The shaft takes torque from a gear cup and delivers it to a keyed hub; positions are measured from the cup's seating face toward the output. The cup has a 16 mm H7 bore, a 31.6 mm boss and eight M5 screws on a 24 mm circle; two bearings of 35 mm bore, with 44 mm inner rings, lie from 4 to 32 mm, closed by an M35 x 1.5 nut 8 mm thick; a 25 mm lip seal sits from 42 to 49 mm; and the hub has an 18 mm bore from 57 to 85 mm, with a 6 x 25 mm key centred at 71.5 mm. Peak torque is 55 N m, with 1,100 N sideways at 86 mm and 1,300 N toward the cup, in grease behind the seal and dusty air before it; 3,000 are made yearly.

Cup, bearings and hub must share one axis, so the shaft is one piece of 42CrMo4, turned and then ground between its own centres. Bearing seats, their shoulder, and the cup's pilot and face are ground in one holding.

A 41 mm collar stops the inner rings and stays inside their 44 mm outside diameter. The pilot is 15.98 mm and 5 mm long, and eight M5 threads run 12 mm deep behind the cup's face. Diameters fall from 35 to 25 to 18 mm, so that bearings, nut and seal all go on from the output end. The seal's track is induction hardened.

The 18 mm end is stressed most. At the 17.5 mm grinding groove of its step, the side load acts 29 mm away and gives 61 MPa of bending; 55 N m adds 52 MPa of shear. Together that is about 110 MPa, much the same as at the keyway, and low for this steel. The keyway is 5.98 mm wide, for a key fitted without play.

CAD program (build123d, mm):

```python
"""Output shaft. The lock nut draws both inner rings against its collar; the cup's pilot and face are ground with the seats, between its centres."""

from math import cos, hypot, radians, sin, tan
from build123d import *

LEAD_IN = 0.5
PITCH = {3: 0.5, 4: 0.7, 5: 0.8, 6: 1.0, 35: 1.5}
CENTRE_D, CENTRE_PILOT_D, CENTRE_L, CENTRE_ANGLE = 5.3, 2.5, 5, 60  # DIN 332 centres in both ends
CUP_BOSS_D = 31.6
CUP_PILOT_D = 16
CUP_CIRCLE = 24
CUP_SCREWS = 8
X_CUP = -46
OUT_BEARING = (35, 62, 14)              # 7007 C, a matched pair back to back; seats k5 and H7
NUT_RELIEF_D, NUT_RELIEF_W, NUT_RELIEF_AT = 32.7, 2.65, 2
OUT_SEAL = (25, 40, 7)
OUT_D = 18
OUT_KEY = (6, 6, 25)
OUT_KEY_FLOOR = 5.5
OUT_KEYWAY_W = OUT_KEY[0] - 0.02        # P9 in shaft and hub
FITTED_KEY = (OUT_KEYWAY_W, *OUT_KEY[1:])                           # fitted to both, within its h9, to a push fit without play
OUT_COLLAR_D, OUT_COLLAR_AT, OUT_PILOT_L = 41, 1.5, 5
X_OUT_REAR = -42
X_OUT_FRONT = X_OUT_REAR + OUT_BEARING[2]
X_NUT = X_OUT_FRONT + OUT_BEARING[2]
X_CAP, X_SHOULDER, X_OUT_KEY, X_TIP = -5, 11, 25.5, 40


def polar(radius, angle):
    return radius * cos(radians(angle)), radius * sin(radians(angle))


def ring_of(diameter, count, start=0):
    return [polar(diameter / 2, start + 360 * k / count) for k in range(count)]


def chamfered(outline):
    """A turned outline with its chamfers cut: (diameter, z) only."""
    points = []
    for k, (d, z, *edge) in enumerate(outline):
        if not edge:
            points.append((d, z))
            continue
        for other in (outline[k - 1], outline[(k + 1) % len(outline)]):
            share = edge[0] / hypot((other[0] - d) / 2, other[1] - z)
            points.append((d + (other[0] - d) * share, z + (other[1] - z) * share))
    return points


def half_section(outline):
    with BuildSketch(Plane.XZ) as section:
        with BuildLine():
            Polyline([(d / 2, z) for d, z in chamfered(outline)], close=True)
        make_face()
    return section.sketch


def band(inner, outer, z0, z1):
    return half_section([(inner, z0), (outer, z0), (outer, z1), (inner, z1)])


def tapped(points, size, z, length):
    """Blind tapped holes from the face at z, toward +Z if length is positive: (point, size, z, thread, drilled)."""
    return [(point, size, z, length, length + (3 if length > 0 else -3) * PITCH[size]) for point in points]


def tapped_hole(size, z, thread, drilled):
    core = size - PITCH[size]
    point = 0.18 * core * (1 if thread > 0 else -1)
    return half_section([(0, z), (size, z), (size, z + thread), (core, z + thread), (core, z + drilled), (0, z + drilled + point)])


def tapped_holes(holes):
    """The rooms of tapped holes, to be taken out of a piece."""
    return [Pos(*point) * Solid.revolve(tapped_hole(*sizes).face(), 360, Axis.Z) for point, *sizes in holes]


def centre_hole(z, way):
    """Half section of a centre in the end face at z; it runs in toward way."""
    throat, end = z + way * (CENTRE_D - CENTRE_PILOT_D) / 2 / tan(radians(CENTRE_ANGLE / 2)), z + way * CENTRE_L
    return half_section([(0, z), (CENTRE_D, z), (CENTRE_PILOT_D, throat), (CENTRE_PILOT_D, end), (0, end + way * 0.18 * CENTRE_PILOT_D)])


CUP_HOLES = ring_of(CUP_CIRCLE, CUP_SCREWS, 180 / CUP_SCREWS)
OUT_SEAT_AT, OUT_THREAD_AT, OUT_LAND_AT, OUT_END_AT, OUT_L = (x - X_CUP for x in (X_OUT_REAR, X_NUT + NUT_RELIEF_AT, X_CAP, X_SHOULDER, X_TIP))
OUT_ROUNDS = [(OUT_BEARING[0] + 0.01, OUT_SEAT_AT, X_NUT - X_CUP), (OUT_SEAL[0], OUT_LAND_AT, OUT_END_AT), (OUT_D - 0.01, OUT_END_AT, OUT_L)]
OUT_PILOT = (CUP_PILOT_D - 0.02, -OUT_PILOT_L, 0)
OUT_REAR = [(OUT_PILOT[0], -OUT_PILOT_L, LEAD_IN), (OUT_PILOT[0], 0), (CUP_BOSS_D, 0, 0.3), (CUP_BOSS_D, OUT_COLLAR_AT),
            (OUT_COLLAR_D, OUT_COLLAR_AT, 0.3), (OUT_COLLAR_D, OUT_SEAT_AT)]
OUT_FRONT = [*((OUT_ROUNDS[0][0], z) for z in OUT_ROUNDS[0][1:]), (OUT_BEARING[0], OUT_THREAD_AT), (OUT_BEARING[0], OUT_LAND_AT, 1),
             *(point for d, z0, z1 in OUT_ROUNDS[1:] for point in ((d, z0), (d, z1, 0.8)))]
RELIEF_DEPTH = 0.2
OUT_RELIEF_W = 1.4
OUT_GROOVES = [(round(d) - 0.5, z0, z0 + OUT_RELIEF_W) for d, z0, _ in OUT_ROUNDS]
OUT_PILOT_GROOVE = (CUP_PILOT_D - 2 * RELIEF_DEPTH, -OUT_RELIEF_W, 0)
NUT_RELIEF = (NUT_RELIEF_D, OUT_THREAD_AT - NUT_RELIEF_W, OUT_THREAD_AT)
OUT_THREADS = tapped(CUP_HOLES, 5, 0, 12)


def keyway(key, z, x):
    """The outline of a round-ended key on -X, with its middle at z, in the plane at -x."""
    with BuildSketch(Plane((-x, 0, z), x_dir=(0, 0, 1), z_dir=(-1, 0, 0))) as outline:
        SlotOverall(key[2], key[0])
    return outline.sketch


with BuildPart() as shaft:
    revolve(half_section([(0, -OUT_PILOT_L), *OUT_REAR, *OUT_FRONT, (0, OUT_L)]))
    for d, z0, z1 in (OUT_PILOT_GROOVE, *OUT_GROOVES, NUT_RELIEF):
        revolve(band(d, OUT_COLLAR_D, z0, z1), mode=Mode.SUBTRACT)
    for z, way in ((-OUT_PILOT_L, 1), (OUT_L, -1)):
        revolve(centre_hole(z, way), mode=Mode.SUBTRACT)
    extrude(keyway(FITTED_KEY, X_OUT_KEY - X_CUP, OUT_KEY_FLOOR), OUT_KEY[1], mode=Mode.SUBTRACT)
    add(tapped_holes(OUT_THREADS), mode=Mode.SUBTRACT)

result = shaft.part
```
